In a lift's fall brake, a pawl swings out on a pin and catches a ring. Design that pin. It is fixed in a rotating steel carrier, 12 mm thick with a 12 mm hole, and sticks out of the carrier's front face. There the pawl turns on it: 8 mm thick, with a dry-running bush of 12 mm bore. An 18 mm washer on an M6 x 10 screw keeps the pawl on, and it must leave 0.6 mm of end play so the pawl can never jam.

Behind the carrier there is only 3 mm of room. When the brake catches, the pawl loads the pin sideways with up to 6.3 kN, always from one side of the carrier. It may sit still for years in damp air and must then work at once. One for each lift, 100 a year.

The pin is a cantilever, so the root decides. The pressed diameter ends 1 mm inside the carrier's face, and the pin is free from there on. With the pawl at the outer end of its play, the load acts 4.6 mm from the face and 5.6 mm from the root: 6,300 x 5.6 = 35 Nm. The M6 hole reaches past the root, and at 11.94 mm with a 6 mm bore the pin has 156 mm³ left. That makes 226 MPa, which suits 42CrMo4 and would be too near the limit for mild steel.

The pin has two diameters. It is 12.04 mm where it is pressed into the carrier and 11.94 mm where the bush turns; the step lies just inside the carrier's face, so the bush never meets the larger one. A head, 16 mm across and 2 mm thick, stops it from behind and fits the 3 mm of room.

It stands 8.6 mm out of the carrier, the pawl's 8 mm plus the play, so the washer seats on the pin and not on the pawl. Plate sold as 8 mm can come up to 0.9 mm thicker, which would use up the play, so the pawl must be measured before it is coated, and ground down to 8 mm if it is over. The pin is turned in two clampings and coated against rust.

The part in CadQuery (millimetres):

```python
"""Pawl pin. It lies along z with its threaded end up; the carrier's back is at z = 17 and its front face at z = 29."""

import math
import cadquery as cq

THREAD_PITCH = {3: 0.5, 4: 0.7, 5: 0.8, 6: 1, 8: 1.25, 10: 1.5, 12: 1, 16: 1.5, 20: 1.5, 25: 1.5}  # fine from M12 on
DRUM_H = 27
LINING_T = 2
CATCH_T = 8
CARRIER_BACK = 17
PAWL_Z = DRUM_H + LINING_T
PAWL_PLAY = 0.6  # end play under the washer, for a pawl that measures 8 mm
PAWL_PIN_D = 12
PAWL_PIN_END = PAWL_Z + CATCH_T + PAWL_PLAY


def tapped(d, top, depth):
    """Blind threads, drilled three pitches deeper."""
    drill_r = round(d - THREAD_PITCH[d] + 0.01, 1) / 2
    drill_end = top - depth - 3 * THREAD_PITCH[d]
    return turned([(0, top), (d / 2, top), (d / 2, top - depth), (drill_r, top - depth),
                   (drill_r, drill_end), (0, drill_end - drill_r / math.tan(math.radians(59)))])


def turned(profile):
    """Revolves (r, z) corners about z."""
    return cq.Workplane("XZ").polyline(profile).close().revolve(360, (0, 0, 0), (0, 1, 0))


PAWL_PIN_PROFILE = [(0, CARRIER_BACK - 2), (8, CARRIER_BACK - 2), (8, CARRIER_BACK), (PAWL_PIN_D / 2 + 0.02, CARRIER_BACK), (PAWL_PIN_D / 2 + 0.02, PAWL_Z - 1),
                    (PAWL_PIN_D / 2 - 0.03, PAWL_Z - 0.2), (PAWL_PIN_D / 2 - 0.03, PAWL_PIN_END - 0.4), (PAWL_PIN_D / 2 - 0.4, PAWL_PIN_END), (0, PAWL_PIN_END)]

# pressed through the carrier up to its head
pin = turned(PAWL_PIN_PROFILE).cut(tapped(6, PAWL_PIN_END, 11))

result = pin
```
